Two thin skins, each 1 mm thick, meet at the leading edge of a drone's tail panel and have nothing there to be glued to. Design the piece that joins them.

Measure y aft from the leading edge and x along the panel. The skins' inner faces form a symmetrical four-digit NACA section, 134 long and 13 thick, that starts at y 1 and is constant along the panel. End fittings fill the section up to x 50 and from x 390. An 8 mm spar tube has its axis at y 16. The ribs will be cut back to suit your piece.

The joint must stand 383 Pa of air pressure, and knocks and grips from people's hands. The same piece has to serve the left and the right panel: two per aircraft, 200 a year.

Edge to edge, two 1 mm skins give almost no area for glue, so the strip fills the nose behind them and both lap onto it. It is solid PA12, sintered upright and left bare.

Its outline follows the skins' inner faces at 0.19 mm, the glue line. It reaches back to y 9, where it is about 8 mm high. That gives each skin a lap of nearly 8 mm, and leaves 3 mm to the spar's front at y 12.

The length is 338 mm, from x 51 to x 389, which is 1 mm short of the fitting at each end. Sintering holds a length to about 0.3%, here 1 mm, so with only 0.1 mm at each end a strip could come out 0.8 mm too long for the 340 mm between the fittings, and keep them from closing. At 338 mm the longest strip is 339 mm, and still goes in. The section is symmetrical and constant, so a strip turned over fits the other panel, and one piece serves both. I left it solid: the section is so small that a hollow would save only a few grams and weaken it against knocks.

The part in CadQuery (millimetres):

```python
"""Tail nose strip."""

import math
import cadquery as cq

SKIN = 1.0  # wall of wing and tail
BOND = 0.19  # glue line under a formed skin, and between an upper and a lower one
SPIGOT = 10  # by which a sintered piece reaches into the skins
NOSE_STRIP = 9  # how far aft of the leading edge the strip reaches
FIN_ROOT, FIN_TIP = 40, 400
FIN_CHORD, FIN_THICK = 135, 15


def foil_point(way, u, out):
    """A point of the upper (way 1) or lower (-1) side at the share u * u of the chord, lying "out" outside the skin's inner face."""
    chord = FIN_CHORD - SKIN

    def inner(u):
        s = u * u
        half = 5 * (FIN_THICK - 2 * SKIN) * (0.2969 * u - 0.126 * s - 0.3516 * s**2 + 0.2843 * s**3 - 0.1036 * s**4)
        return cq.Vector(SKIN + chord * s, way * half)

    along = (inner(u + 1e-5) - inner(u)).normalized()
    normal = cq.Vector(-1, 0) if u == 0 else cq.Vector(-along.y, along.x) * way
    point = inner(u) + normal * out
    return point.x, point.y


def foil_side(way, out, u1):
    return [foil_point(way, u1 * k / 12, out) for k in range(13)]


END_GAP = 1.0  # to the fitting at each end; sintering holds the strip's length to about 1 mm
TAIL_SPAN = (FIN_ROOT + SPIGOT + END_GAP, FIN_TIP - SPIGOT - END_GAP)


def nose_strip(x0, x1):
    """Fills the leading edge ahead of the ribs; both skins lap onto it."""
    share = math.sqrt((NOSE_STRIP - SKIN) / (FIN_CHORD - SKIN))
    upper, lower = (foil_side(way, -BOND, share) for way in (1, -1))
    return (
        cq.Workplane("YZ", origin=(x0, 0, 0))
        .spline(upper, parameters=list(range(13)))
        .lineTo(*lower[-1])
        .spline(lower[::-1], parameters=list(range(13)))
        .wire()
        .extrude(x1 - x0)
    )


result = nose_strip(*TAIL_SPAN)
```
